A silver trim is wanted round the back of a toy robot's white head, to frame the ears and join them behind. The head's rear half is about 72 mm wide at its seam and 34 mm deep, curved both ways, and narrows steadily to the rear. Round the ears its sides are cut off nearly flat, about 34.2 mm from the middle. Below each ear this flat lies up to 1 mm under the curve at the seam, and runs out about 9 mm behind it. Heights are from the ears' axis, which lies in the seam. The ears are discs 28 mm across. On the middle line behind, sound slots reach up to 5.6 mm, and a small dimple lies at 22 mm; both must stay open. The trim carries no load but is knocked in falls and handled daily. Production is 100,000 robots a year.

Spraying a silver band on a white shell needs a mask on every head. A separate ABS moulding can be painted whole and glued on, which takes less labour.

The band is a skin about 1.2 mm thick that follows the head's curve with 0.06 mm for glue. It ends at the seam, where the head is widest, so it slides on from behind and its inside draws straight from the mould. At the sides it is about 36 mm tall and surrounds the rear half of each ear with a 28.3 mm cut-out, 0.15 mm clear of the disc. Behind the ears it narrows to a strap about 7 mm tall. This passes roughly 10 to 18 mm above the ears' axis, between the sound slots and the dimple.

Below the ears the band is thickened on the inside to 0.06 mm from the flats, which makes its lower tips up to about 2.2 mm thick. If the inside kept to the curve there, each tip, only 2.1 mm tall at the seam, would stand up to 1 mm off the head over its last 9 mm, where the thin glue couldn't hold it, and a knock or a fingernail could break it. The flats too come closer together toward the rear, so the band still slides on from behind.

The model, in CadQuery:

```python
"""Head band. z is the height above the ground that the robot stands on, so the ears' axis lies at z = 363.5; y runs to the rear from the seam at y = 0."""

import math
import cadquery as cq

DRAFT = 1.0
GLUE_GAP = 0.06
HEAD_ROWS = [(330.5, 20, 19, 16.5), (333, 26, 24.8, 21.3), (338, 31.2, 30.7, 27), (347, 34.8, 35.3, 32), (358, 36, 36.7, 34), (370, 35.8, 36, 34.5), (381.5, 32.5, 32.7, 32.5),
             (389.5, 27.3, 27.5, 27.8), (396.5, 18.3, 18.3, 19.3), (400.3, 9.5, 9.5, 10), (401.6, 2.5, 2.5, 2.7)]
EAR_Z = 363.5
EAR_D = 28
EAR_SEAT = 34.4  # from the middle of the head to the ears' rims
BAND = [(-1, 383), (22, 382.5), (40, 380.5), (40, 377), (23, 368.5), (20, 354), (8, 347.8), (-1, 347.2)]  # seen from the side
BAND_THICK = 1.3


def tan(degrees):
    return math.tan(math.radians(degrees))


def oval(a0, a1, high, full=2.0):
    """Half a superellipse from a0 to a1 as points (a, height); its ends lean in for draft."""
    points = []
    for k in range(13):
        c, s = -math.cos(k * math.pi / 12), math.sin(k * math.pi / 12) if 0 < k < 12 else 0
        r = (abs(c) ** full + s**full) ** (-1 / full)
        points.append(((a0 + a1) / 2 + r * c * ((a1 - a0) / 2 - r * s * high * tan(1.5)), r * s * high))
    return points


def offset(net, grow):
    """The net of a skin moved outward along its normals. Its rims stay in the parting plane, and its end rows stay flat."""
    last, wide = len(net) - 1, len(net[0]) - 1
    moved = []
    for i, row in enumerate(net):
        moved.append([])
        for j, p in enumerate(row):
            normals = [(net[a + 1][b] - net[a][b + 1]).cross(net[a + 1][b + 1] - net[a][b]).normalized()
                       for a in (i - 1, i) for b in (j - 1, j) if 0 <= a < last and 0 <= b < wide]
            n = sum(normals, cq.Vector(0, 0, 0))
            n = cq.Vector(n.x, n.y if 0 < j < wide else 0, n.z).normalized()
            way = n * (len(normals) / sum(n.dot(m) for m in normals))
            if i in (0, last):
                level, end = cq.Vector(n.x, n.y, 0), 1 if i else -1
                way = level * ((way.Length - n.z * end) / level.Length**2) + cq.Vector(0, 0, end)
            moved[-1].append(p + way * grow)
    return moved


def skin(rows, grow):
    """Half of a sculpted body, standing on its parting plane y = 0. Each row is (z, points), and each point is (across, height).
    The surface is smooth; grow thickens it, and both ends take draft. The body is lofted whole and halved at the parting plane."""
    middle, half = (rows[0][0] + rows[-1][0]) / 2, (rows[-1][0] - rows[0][0]) / 2
    net = offset([[cq.Vector(a, h, z) for a, h in points] for z, points in rows], grow)
    guide = net[len(net) // 2]
    pace = [sum((guide[k + 1] - guide[k]).Length ** 0.5 for k in range(j)) for j in range(len(guide))]

    def drafted(p, z, side):
        y = side * p.y
        return cq.Vector(p.x, y, p.z - y * tan(DRAFT) * (z - middle) / half)

    def leaving(row, k, way):
        """A row's tangent at its end k. At the rim it keeps leaning in, for draft."""
        near = (row[k + way] - row[k]) * (1 / (pace[k + way] - pace[k]))
        rise = cq.Vector(0, near.y, 0)
        return rise + (near - rise) * (0.5 if (near - rise).Length > rise.Length * tan(3) else 1)

    def curve(row, z, side):
        ways = [drafted(leaving(row, 0, 1), z, side), drafted(leaving(row, len(row) - 1, -1), z, side)]
        return cq.Edge.makeSpline([drafted(p, z, side) for p in row], tangents=ways, parameters=pace, scale=False)

    wires = [cq.Wire.assembleEdges([curve(row, z, 1), curve(row, z, -1)]) for row, (z, _) in zip(net, rows)]
    rear = cq.Workplane("XY", origin=(0, 0, middle)).box(100, 50, 100, centered=(True, False, True))
    return cq.Workplane(obj=cq.Solid.makeLoft(wires)).intersect(rear)


def head_skin(grow):
    return skin([(z, oval(-wide, wide, back, 2.15)) for z, wide, front, back in HEAD_ROWS], grow)


def band_cutter():
    return (
        cq.Workplane("YZ", origin=(-50, 0, 0))
        .polyline(BAND).close().extrude(100)
        .edges(cq.selectors.NearestToPointSelector((0, 23, 368.5))).fillet(2)
        .edges(cq.selectors.NearestToPointSelector((0, 20, 354))).fillet(12)
    )


def band_ears():
    plane = cq.Plane(origin=(-50, 0, EAR_Z), xDir=(0, -1, 0), normal=(1, 0, 0))
    return cq.Workplane(plane).circle((EAR_D + 0.3) / 2).extrude(100)


def ear_flat(side):
    """What is cut off the head's side round the ear, moved outward by the gap for glue."""
    profile = [(0, EAR_SEAT + 1), (25, EAR_SEAT - 1), (25, 45), (0, 45)]
    return (
        cq.Workplane("XY", origin=(0, 0, EAR_Z))
        .polyline([(side * (x + GLUE_GAP), -r) for r, x in profile]).close()
        .revolve(360, (0, 0), (1, 0))
    )


head = head_skin(GLUE_GAP).cut(ear_flat(1)).cut(ear_flat(-1))  # the lower tips reach in to the flats
band = head_skin(BAND_THICK).intersect(band_cutter()).cut(head).cut(band_ears())

result = band
```
